When the coil of a 230 V, 50 Hz contactor is switched on, this part is pulled 5 mm onto a fixed magnet core and moves the contacts. Datum: the core's outer pole faces, z upward, x from the centre.
- Core: E-shaped, 46 mm wide and 20 mm deep, with a 14 mm middle pole, 7 mm outer poles and 9 mm windows. The middle pole's face is 0.2 mm lower than the others, so that residual magnetism does not hold the part.
- Coil: 2,800 turns. Its bobbin has a 14.5 × 20.5 mm bore, is 31.4 mm wide outside and ends at z 11.
- Return springs, 7 mm across, stand on the bobbin at x ±11.5 and are 14 mm long at rest.
- The plastic carrier's flat underside is at z 32 at rest. It has two dovetail rails at x ±19.5, 2 mm high, 2.58 mm wide at the neck and 1.4 mm wider at the lower edge. They are 10 mm long, and draft narrows the neck from 2.58 mm at mid-length to 2.49 mm at both ends.
- Springs resist with up to 58 N. Make 6,000 a year.

The part mirrors the core's E so that every pole faces its partner. At rest the carrier is at z 32 and the poles must stop at z 5, so it is 27 mm high. The springs end at z 25, which leaves a 7 mm back and 20 mm legs. The middle leg dips into the bobbin, so the working gap lies inside the coil.

Peak flux density in the 14 × 20 mm middle leg is 230/(4.44 × 50 × 2,800 × 0.00028) = 1.3 T, reasonable for electrical steel. The flux splits in two above it, so the back and outer legs need only 7 mm.

Alternating flux would heat a solid block, so it is a stack of 0.5 mm stampings, all of one outline, glued together with baked bonding varnish, with the poles ground flat afterwards. The carrier's rails grip only the middle 10 mm of the stack and cannot hold it together. The dovetail grooves, 2.5 mm at the mouth and 2 mm deep, run through the stack above the outer legs, where part of the flux has already turned down. The carrier is pressed in from the side: the narrow ends of its rails enter freely, and at mid-length they are 0.08 mm wider than the grooves.

CAD program (build123d, mm):

```python
"""Armature. The origin is the middle of its top, at z 32 of the brief when at rest; the legs point down."""

from build123d import *

POLE_PITCH = 13
POLES = [POLE_PITCH * (i - 1.5) for i in range(4)]  # x of the contactor's four contacts; the grooves lie in line with the outer two
LEG = 7
WINDOW = 9
STACK = 20
ARMATURE_LEG = 20
CORE_W = 4 * LEG + 2 * WINDOW
RETURN_X = LEG + WINDOW / 2
UP = (Align.CENTER, Align.CENTER, Align.MIN)


def both_sides(points):
    """The right half of an outline, followed by its mirror image."""
    return [*points, *[(-x, y) for x, y in reversed(points)]]


def outline(points):
    """A face within corners given either way round."""
    with BuildSketch() as face:
        with BuildLine():
            Polyline(*points, close=True)
        make_face()
    return face.sketch


def e_stack(legs):
    """Laminated E, its back on z = 0."""
    with BuildPart() as stack:
        Box(CORE_W, STACK, LEG + legs, align=UP)
        with Locations((0, 0, LEG)), GridLocations(2 * RETURN_X, 0, 2, 1):
            Box(WINDOW, STACK, legs, align=UP, mode=Mode.SUBTRACT)
    return stack.part


def dovetails(neck):
    with BuildSketch() as tails, Locations(*[(x, 0) for x in POLES[::3]]):
        add(outline(both_sides([(neck / 2, 0), (neck / 2 + 0.7, -2)])))
    return tails.sketch


legs = ARMATURE_LEG

with BuildPart() as armature:
    add(e_stack(legs), rotation=(180, 0, 0))
    with BuildSketch(Plane.XZ):
        add(dovetails(2.5))
    extrude(amount=STACK, both=True, mode=Mode.SUBTRACT)

result = armature.part
```
